Design the rear half of a hand control's case, 3,000 a year. From its back face and its square end: the case is 152 × 40 mm, with corner radii of 6 mm at that end and 14 at the other, and meets a frame 5.5 mm up, whose 1 mm lip enters 1.65 mm inside the outline. A circuit board, 122 × 33 mm, runs from 13 to 135 mm with its underside at 7.2 mm. Pan-head 2 × 6 mm screws come in from behind at 8 and 145 mm on the centreline, and at 41 and 97 mm, 13 mm to each side. At 119 mm a coin cell in a 22.4 mm holder hangs 5 mm below the board, under a 1.5 mm door: 42 × 20 mm with a 28 mm disc at its middle, and countersunk 2 × 6 mm screws at 102 and 136 mm. Keys centred at 48, 61, 74 and 87 mm press on the board.

A shell with this many posts and wells suits moulding, and ABS takes knocks and thread-forming screws. Walls are 1.5 mm, with 1.5° of draft on the sides.

Six columns rise to the board's level, 7.2 mm. Each is hollow from behind and leaves a 1 mm floor under the screw's head, so a 6 mm screw still has 5 mm beyond it for board and front. Hollow columns also avoid thick plastic that would sink.

Three 2 mm posts stand midway between the keys and stop the board from bending under a thumb. The door drops into an opening with 0.15 mm all round and rests on a ledge 1.2 mm thick, flush with the back. A 25 mm hole in that ledge lets the cell through. The door's two screws go into bosses that also reach the board, so they support it beside the cell, the one at 136 mm only under the last 1.2 mm of the board's end.

The model, in build123d:

```python
"""Rear half of the hand control's case: x from its square end, z from its back face."""

import math
from build123d import *

REMOTE_L = 152
REMOTE_W = 40
REMOTE_NOSE_R = 6
REMOTE_TAIL_R = 14
BAND_LOW = 5.5
REMOTE_WALL = 1.5
REMOTE_EDGE_R = 3.5
KEY_X = 48
KEY_PITCH = 13
KEYS = [KEY_X + k * KEY_PITCH for k in range(4)]
NOSE_SCREW, FACE_SCREWS, TAIL_SCREW = (8, 0), ((41, -13), (41, 13), (97, -13), (97, 13)), (145, 0)
REMOTE_BOARD_Z = 7.2
CELL_X, DOOR_SCREWS, DOOR_L, DOOR_W = 119, (102, 136), 42, 28
UP = (Align.CENTER, Align.CENTER, Align.MIN)


def round_off(sketch, corners):
    """Fillets the vertex nearest to each (x, y, radius)."""
    for x, y, radius in corners:
        sketch = sketch.faces()[0].fillet_2d(radius, [sketch.vertices().sort_by_distance((x, y, 0))[0]])
    return sketch


def outline(*corners):
    """A polygon of (x, y) or (x, y, corner radius)."""
    points = [c[:2] for c in corners]
    if sum(a[0] * b[1] - a[1] * b[0] for a, b in zip(points, points[1:] + points[:1])) < 0:
        points.reverse()
    return round_off(Face(Wire.make_polygon(points)), [c for c in corners if len(c) > 2])


REMOTE_DRAFT = 1.5
BOSS_D = 4.4
PILOT_D = 1.6
WELL_FLOOR = 1


def remote_outline(inset=0):
    half, nose, tail = REMOTE_W / 2 - inset, REMOTE_NOSE_R - inset, REMOTE_TAIL_R - inset
    return outline((inset, -half, nose), (REMOTE_L - inset, -half, tail), (REMOTE_L - inset, half, tail), (inset, half, nose))


def remote_shell(rim, crown, wall=0):
    """The case from a rim to its back or face; with wall, the room inside."""
    way = math.copysign(1, crown - rim)
    with BuildPart() as body:
        with BuildSketch(Plane.XY.offset(rim)):
            add(remote_outline(wall))
        extrude(amount=crown - rim - way * min(wall, REMOTE_WALL), taper=REMOTE_DRAFT)
        fillet(body.edges().group_by(Axis.Z)[-1 if way > 0 else 0], max(REMOTE_EDGE_R - wall, 1.5))
    return body.part


def door_outline(grow=0):
    with BuildSketch() as door:
        with Locations((CELL_X, 0)):
            RectangleRounded(DOOR_L + 2 * grow, DOOR_W - 8 + 2 * grow, 3 + grow)
            Circle(DOOR_W / 2 + grow)
    return door.sketch


with BuildPart() as back:
    add(remote_shell(BAND_LOW, 0))
    add(remote_shell(BAND_LOW, 0, REMOTE_WALL), mode=Mode.SUBTRACT)
    with BuildSketch(Plane.XY.offset(REMOTE_WALL)):  # ledge for the door
        add(door_outline(1.6))
    extrude(amount=1.2)
    with BuildSketch(Plane.XY.offset(REMOTE_BOARD_Z)):
        with Locations(NOSE_SCREW, TAIL_SCREW, *FACE_SCREWS):
            Circle(3.3)
    extrude(amount=1 - REMOTE_BOARD_Z, taper=-1)
    with BuildSketch(Plane.XY.offset(REMOTE_BOARD_Z)):  # posts between the keys, and bosses for the door's screws
        with Locations(*[(x + KEY_PITCH / 2, 0) for x in KEYS[:3]]):
            Circle(1)
        with Locations(*[(x, 0) for x in DOOR_SCREWS]):
            Circle(BOSS_D / 2)
    extrude(amount=REMOTE_WALL - REMOTE_BOARD_Z, taper=-1)
    with BuildSketch():
        add(door_outline(0.15))
    extrude(amount=REMOTE_WALL, mode=Mode.SUBTRACT)
    with Locations((CELL_X, 0)):
        Cylinder(DOOR_W / 2 - 1.5, 3, align=UP, mode=Mode.SUBTRACT)
    with Locations(*[(x, 0) for x in DOOR_SCREWS]):
        Cylinder(PILOT_D / 2, REMOTE_BOARD_Z, align=UP, mode=Mode.SUBTRACT)
    with BuildSketch():
        with Locations(NOSE_SCREW, TAIL_SCREW, *FACE_SCREWS):
            Circle(2.2)
    extrude(amount=REMOTE_BOARD_Z - WELL_FLOOR, taper=1, mode=Mode.SUBTRACT)
    with Locations(NOSE_SCREW, TAIL_SCREW, *FACE_SCREWS):
        Cylinder(1.15, REMOTE_BOARD_Z, align=UP, mode=Mode.SUBTRACT)

result = back.part
```
